Two crosspieces hold the tracks of a stair-climbing wheelchair parallel, between side plates of 4 mm aluminium 6061 whose facing sides are 304 mm apart. Measured from the drive shaft they sit 130 and 568 mm along the tracks, 12 and 8 mm below it; the plates' lower edge is 27 mm below the shaft and the stair nosings pass at 33 mm. Each nosing pushes up under a belt with as much as 920 N, 25.5 mm outside the line where the chair's weight comes down on the plate, so the tracks try to tip sideways, and at times a single crosspiece has to resist that. The one nearer the shaft also carries a small aluminium plate with a 30 g resistor; 2,000 crosspieces are needed a year.

The tipping moment is 920 × 25.5 = 23.5 N m, and it bends the crosspiece evenly from end to end. A round tube suits this, as it is equally strong whichever way the frame twists.

I take 20 x 2 mm tube in aluminium 6061-T6, sawn square to 304 mm and welded all round to the plates. Its section modulus is 464 mm³, so one tube alone sees 23,500 / 464 = 51 MPa. About 110 MPa remains beside a weld in this alloy.

The diameter also suits the room below. The lower of the two positions puts the tube's underside 22 mm below the shaft. That leaves 5 mm of plate for the weld bead and 11 mm of air above the nosings.

The tube's square ends set the distance between the plates during welding.

A 3 mm hole through one wall vents the tube. Without it, a tube welded all round at both ends is sealed, and the heated air inside blows through the last of the bead and leaves it porous. The vent is drilled 50 mm from an end, and the tube is welded in with it at mid-height on the side away from the drive shaft. There the tipping moment hardly stresses the tube, and the hole is clear of the welds and of the resistor's plate.

The model, in FreeCAD:

```python
"""Tie tube, drawn upright: z runs along its axis from one end. In the chair it lies across, between the side plates."""

import FreeCAD as App
import Part
from FreeCAD import Vector

TUBE_WALL = 2
TRACK_X = 175
CORE = (38, 25, 2)
PLATE_T = 4
PLATE_IN = TRACK_X - CORE[0] / 2 - PLATE_T
TIE_D = 20
VENT_D, VENT_Z = 3, 50  # z: from the tube's end
X, Z = Vector(1, 0, 0), Vector(0, 0, 1)


def bore(d, at, along, depth):
    return Part.makeCylinder(d / 2, depth, at, along)


outside = TIE_D
inside = TIE_D - 2 * TUBE_WALL
height = 2 * PLATE_IN

body = Part.makeCylinder(outside / 2, height)
body = body.cut(bore(inside, Vector(0, 0, 0), Z, height))
body = body.cut(bore(VENT_D, Vector(0, 0, VENT_Z), X, outside))  # lets the heated air out during welding; x points away from the drive shaft

result = body
Part.show(result)
```
